The torch of a welding robot is turned by a pinion and a ring gear. To take out their play, a second ring gear beside the first is pushed round by springs, so that the two grip the pinion's teeth from both sides. This is that second gear. Depths run back from the first gear's rear face.

- Pinion: module 1, 12 teeth, shift +0.4, centre distance 40 mm, teeth reaching to depth 3, with a neck of 10.3 mm behind them.
- First gear: 68 teeth, shift −0.4.
- Centring spigot: 47.96 mm.
- Six M3 screws on a 54 mm circle, the first at 30°, with 4 mm spacers to depth 2.6 and heads 5.7 mm across.
- Six springs, 3.5 mm thick and 11.7 long as fitted, at radius 27.5, the first at 0°. They lie half in the first gear's pockets, 12 × 5 and 1.8 deep, and give 3.6 N m.
- Housing: 78 mm bore, floor at depth 5.
- Greased. 1,200 a year.

The gear must match the first one's teeth but turn freely beside it. It gets the same 68 teeth and shift, and a 48 mm bore that slips on the spigot with 0.04 mm of play. Its 4.5 mm thickness leaves 0.5 mm to the housing floor.

Six notches, 5 mm wide, let it turn past the 4 mm spacers. Around them, recesses 2 mm deep take the screw heads. These stand 0.1 mm off the metal, so they keep the gear in place without clamping it.

Six pockets match those of the first gear, but lead the teeth by 0.8°. With the pockets in line, each spring would push both gears alike and turn neither.

The preload puts 3.6 N m / 34 mm = 106 N on 3 mm of tooth width, and that contact never lets go. So the gear is turned, hobbed and milled from 16MnCr5 and case-hardened, like any gear that must hold its flanks for years.

CAD program (build123d, mm):

```python
"""Sprung ring gear. Its axis is X; the first gear's rear face lies at X = 59, and depths run from there toward -X."""

import math
from collections import namedtuple
from build123d import *

Land = namedtuple("Land", "side level outline height", defaults=(7,))
Holes = namedtuple("Holes", "side level spots d depth kind sink fine", defaults=("clear", None, None))  # sink: (diameter, depth) of a counterbore; fine: a fine pitch
Gear = namedtuple("Gear", "module teeth shift start end")
ADD = Mode.ADD
CUT = Mode.SUBTRACT
ORIGIN = (0, 0)
CLEAR = {3: 3.4, 4: 4.5, 5: 5.5, 6: 6.6, 8: 9, 10: 11, 14: 15}


def polar(radius, angle, about=ORIGIN):
    return about[0] + radius * math.cos(math.radians(angle)), about[1] + radius * math.sin(math.radians(angle))


def bolt_circle(diameter, count, first=0, about=ORIGIN):
    return [polar(diameter / 2, first + 360 * k / count, about) for k in range(count)]


def point(side, level, at=ORIGIN):
    u, v = at
    return Vector({"X": (level, u, v), "Y": (u, level, v), "Z": (u, v, level)}[side[-1]])


def sense(side):
    return -1 if side[0] == "-" else 1


def way(side):
    return point(side, sense(side))


def plane(side, level):
    """The plane at that level whose own x and y are the two numbers of a place."""
    along, across = point(side, 0, (1, 0)), point(side, 0, (0, 1))
    return Plane(point(side, level), x_dir=along, z_dir=along.cross(across))


def rounded(*corners):
    """The outline of a polygon whose corners (u, v, radius) are rounded."""
    circles = []
    for before, (u, v, radius), after in zip(corners[-1:] + corners[:-1], corners, corners[1:] + corners[:1]):
        a, b = (Vector(p[0] - u, p[1] - v).normalized() for p in (before, after))
        centre = Vector(u, v) + (a + b).normalized() * radius / math.sin(math.radians(a.get_angle(b)) / 2)
        circles.append((centre.X, centre.Y, math.copysign(radius, b.cross(a).Z)))
    return circles


def oblong(u0, u1, v0, v1, radius):
    return rounded((u0, v0, radius), (u1, v0, radius), (u1, v1, radius), (u0, v1, radius))


def swung(outline, angle):
    return [(*polar(v, angle + 90, polar(u, angle)), r) for u, v, r in outline]


def bends(outline):
    """For each circle of an outline: where the string meets it, the middle of its arc, and where it leaves."""
    pairs = zip(outline, outline[1:] + outline[:1])
    normals = [math.degrees(math.atan2(b[1] - a[1], b[0] - a[0]) - math.acos((a[2] - b[2]) / math.dist(a[:2], b[:2]))) for a, b in pairs]
    arcs = []
    for (u, v, r), first, last in zip(outline, normals[-1:] + normals[:-1], normals):
        sweep = (last - first) % 360 - 360 * (r < 0)
        arcs.append([polar(r, first + sweep * share, (u, v)) for share in (0, 0.5, 1)])
    return arcs


def sketch(outline):
    if len(outline) == 1:
        return Face(Wire.make_circle(outline[0][2], Plane(outline[0][:2])))
    arcs = bends(outline)
    return Face(Wire([edge for arc, onward in zip(arcs, arcs[1:] + arcs[:1]) for edge in (Edge.make_three_point_arc(*arc), Edge.make_line(arc[2], onward[0]))]))


def prism(axis, outline, start, end, mode=ADD, draft=0):
    """Extrudes an outline from one level to another; with draft it narrows on the way."""
    face = plane(axis, start) * sketch(outline)
    onward = point(axis, end - start)
    return extrude(face if face.normal_at().dot(onward) > 0 else -face, onward.length, taper=draft, mode=mode)


def chamfered(profile):
    """The corners (diameter, level) of a turned section; a third number breaks that corner by so much."""
    corners = []
    for before, here, after in zip(profile[-1:] + profile[:-1], profile, profile[1:] + profile[:1]):
        if len(here) == 2:
            corners.append(here)
            continue
        for other in (before, after):
            share = here[2] / math.hypot((other[0] - here[0]) / 2, other[1] - here[1])
            corners.append((here[0] + share * (other[0] - here[0]), here[1] + share * (other[1] - here[1])))
    return corners


def turned(side, profile, at=ORIGIN, mode=ADD):
    """Revolves a section of corners (diameter, level) about an axis."""
    section = Face(Wire.make_polygon([point(side, level, (at[0], at[1] - d / 2)) for d, level in chamfered(profile)]))
    return revolve(section, Axis(point(side, 0, at), way(side)), mode=mode)


def face_off(*lands):
    for land in lands:
        prism(land.side, land.outline, land.level, land.level + sense(land.side) * land.height, CUT)


def half_tooth(gear, radius, backlash):
    """Half the angle, in degrees, that a tooth takes up at that radius."""
    pitch, pressure = gear.module * gear.teeth / 2, math.radians(20)
    roll = math.acos(min(1, pitch * math.cos(pressure) / radius))
    thick = gear.module * (math.pi / 2 + 2 * gear.shift * math.tan(pressure) - backlash)
    return math.degrees(thick / 2 / pitch + math.tan(pressure) - pressure - math.tan(roll) + roll)


def tip_d(gear):
    return gear.module * (gear.teeth + 2 + 2 * gear.shift)


def cut_teeth(axis, gear):
    """Involute teeth, with a gap on the first axis across."""
    tip = tip_d(gear) / 2
    root, step = tip - 2.25 * gear.module, 180 / gear.teeth
    form = max(root + 0.1 * gear.module, gear.module * gear.teeth / 2 * math.cos(math.radians(20)))
    flank = [polar(r, step - half_tooth(gear, r, BACKLASH)) for r in (form, (form + tip) / 2, tip + 0.05)]
    upper = [polar(root, step - half_tooth(gear, form, BACKLASH) * (1 if form > root + 0.2 * gear.module else 1.04)), *flank]
    lower = [(u, -v) for u, v in upper]
    beyond = (tip + 1, 0)
    gap = Face(Wire([Edge.make_line(lower[0], upper[0]), Edge.make_line(*upper[:2]), Edge.make_three_point_arc(*upper[1:]), Edge.make_line(upper[3], beyond),
                     Edge.make_line(beyond, lower[3]), Edge.make_three_point_arc(*lower[:0:-1]), Edge.make_line(*lower[1::-1])]))
    extrude([plane(axis, gear.start) * Rot(0, 0, 2 * step * k) * gap for k in range(gear.teeth)], gear.end - gear.start, dir=way(axis), mode=CUT)


BACKLASH = 0.06  # off each tooth, in modules
RING_TEETH = Gear(1, 68, -0.4, 59, 71)
SPRUNG_TEETH = Gear(1, 68, -0.4, 54.5, 59)
SPRING_RADIUS, SPRING_ANGLES, SPRING_WIND = 27.5, range(0, 360, 60), 0.8  # the pockets of the thin gear lead its teeth by so many degrees
POCKET_LENGTH, POCKET_WIDTH, POCKET_DEPTH = 12, 5, 1.8
NOTCH_WIDTH = 5
HEAD_RECESS = (7, 2)
RING_BORE = 48
RING_GEAR, SPRUNG_GEAR = [[(RING_BORE, gear.start, 0.3), (tip_d(gear), gear.start), (tip_d(gear), gear.end), (RING_BORE, gear.end, 0.3)] for gear in (RING_TEETH, SPRUNG_TEETH)]
RING_GEAR_HOLES = Holes("-X", RING_TEETH.start, bolt_circle(54, 6, 30), CLEAR[3], RING_TEETH.end - RING_TEETH.start)
SPRUNG_NOTCHES = [Land("-X", SPRUNG_TEETH.start + depth, [(0.8 * y, 0.8 * z, width / 2), (y, z, width / 2)], depth) for width, depth in (HEAD_RECESS, (NOTCH_WIDTH, SPRUNG_TEETH.end - SPRUNG_TEETH.start)) for y, z in RING_GEAR_HOLES.spots]
RING_POCKETS, SPRUNG_POCKETS = [[Land(side, RING_TEETH.start - sense(side) * POCKET_DEPTH, swung(oblong(SPRING_RADIUS - POCKET_WIDTH / 2, SPRING_RADIUS + POCKET_WIDTH / 2, -POCKET_LENGTH / 2, POCKET_LENGTH / 2, 1), angle + wind), POCKET_DEPTH)
                                 for angle in SPRING_ANGLES] for side, wind in (("-X", 0), ("+X", SPRING_WIND))]

with BuildPart() as gear:
    turned("X", SPRUNG_GEAR)
    face_off(*SPRUNG_NOTCHES, *SPRUNG_POCKETS)
    cut_teeth("X", SPRUNG_TEETH)

result = gear.part
```
